This gear wheel turns round a fixed hood in a steering servo, and gives a 5:1 reduction. All sizes in millimetres, z from the case seam, on the wheel's axis.

- Driver: hardened steel, 10 teeth, module 0.3, 20 degrees, shift +0.4, thinned 0.015; 9 away, full teeth from z 0.15 to 2.35.
- Hood: 6.6 across, up to z 3.6. Screw heads beside it reach z 0.1.
- Driven pinion, to be joined for good: 9 teeth, module 0.4, shift +0.45, turned to 4 across from z 3.65 to 5.4.
- Other gears: one 9 away, 7 across, from z 2.4 up; one overhead from z 6.

It runs at 720 rpm and carries 0.157 N m at stall. Centre distance can be 0.07 short. It is greased. We need 100,000 a year.

The driver is low, the driven pinion is high and a hood stands between them, so the wheel becomes a hat: a toothed rim at z 0.4 to 2.1, a sleeve, and a crown at z 3.8 to 5.4.

The 7.2 mm bore clears the hood by 0.3 mm a side and its top by 0.2 mm. The sleeve is 9.5 mm outside, 1.15 mm thick, and misses the neighbouring gear by about 0.7 mm.

Fifty teeth with a shift of -0.4 keep the centres at 9 mm. They are thinned by 0.045 mm so that the mesh survives short centres.

At stall the teeth carry 0.157 N m / 7.5 mm = 21 N, or 41 MPa on 1.7 mm of face before the form factor. Brass takes that and turns fast in this hollow shape. Its flanks will wear before the steel driver's.

The crown's hole is broached to the pinion's teeth, 0.04 mm tight across the tips. Flanks carry the torque, at about 13 MPa.

The part in build123d (millimetres):

```python
"""Second wheel. The hat that sits over the motor pinion's hood"""

import math
from build123d import *

SECOND_WHEEL = (0.3, 50, -0.4, 0.045)
SECOND_PINION = (0.4, 9, 0.45, 0.015)
PRESSURE_ANGLE = 20
TOPPING = 0.15  # modules off the diameter of pinions under 12 teeth, to leave a land at the tip
SECOND_WHEEL_Z = (0.4, 2.1)
HAT_D, HAT_BORE, CROWN_Z = 9.5, 7.2, (3.8, 5.4)
SECOND_STUB = 4
PRESS = 0.04
CHAMFER = 0.3
BASE = (Align.CENTER, Align.CENTER, Align.MIN)


def tip_d(gear):
    module, count, shift, _ = gear
    return module * (count + 2 + 2 * shift - (TOPPING if count < 12 else 0))


def root_d(gear):
    module, count, shift, _ = gear
    return module * (count - 2.5 + 2 * shift)


def teeth(gear, outside=None):
    """A spur gear's section with a tooth on +x; outside cuts the teeth short. Each flank is one arc through three points of its involute"""
    module, count, shift, backlash = gear
    alpha = math.radians(PRESSURE_ANGLE)
    base, root, tip = module * count / 2 * math.cos(alpha), root_d(gear) / 2, (outside or tip_d(gear)) / 2
    involute = lambda a: math.tan(a) - a
    at_base = (math.pi / 2 + 2 * shift * math.tan(alpha) - backlash / module) / count + involute(alpha)
    half = lambda r: at_base - involute(math.acos(min(base / r, 1)))
    polar = lambda r, a: (r * math.cos(a), r * math.sin(a), 0)
    start, pitch = max(base, root), 2 * math.pi / count
    edges = []
    for a in (k * pitch for k in range(count)):
        for side in (-1, 1):
            edges.append(Edge.make_three_point_arc(*(polar(r, a + side * half(r)) for r in (start, (start + tip) / 2, tip))))
            if start > root:
                edges.append(Edge.make_line(polar(root, a + side * at_base), polar(start, a + side * at_base)))
        edges.append(Edge.make_three_point_arc(*(polar(tip, a + side * half(tip)) for side in (-1, 0, 1))))
        edges.append(Edge.make_three_point_arc(polar(root, a + half(root)), polar(root, a + pitch / 2), polar(root, a + pitch - half(root))))
    face = Face(Wire.combine(edges)[0])
    return face if face.normal_at().Z > 0 else -face


def stub_hole(gear, stub_d):
    """The toothed hole of a wheel, tight on its pinion's stub."""
    return teeth(gear, stub_d - PRESS)


low, high = SECOND_WHEEL_Z
with BuildPart() as wheel:
    extrude(Pos(0, 0, low) * teeth(SECOND_WHEEL), high - low)
    with Locations((0, 0, low)):
        Cylinder(HAT_D / 2, CROWN_Z[1] - low, align=BASE)
        chamfer(wheel.edges().group_by(Axis.Z)[-1], CHAMFER)
        Cylinder(HAT_BORE / 2, CROWN_Z[0] - low, align=BASE, mode=Mode.SUBTRACT)
    extrude(Pos(0, 0, CROWN_Z[0]) * stub_hole(SECOND_PINION, SECOND_STUB), CROWN_Z[1] - CROWN_Z[0], mode=Mode.SUBTRACT)

result = wheel.part
```
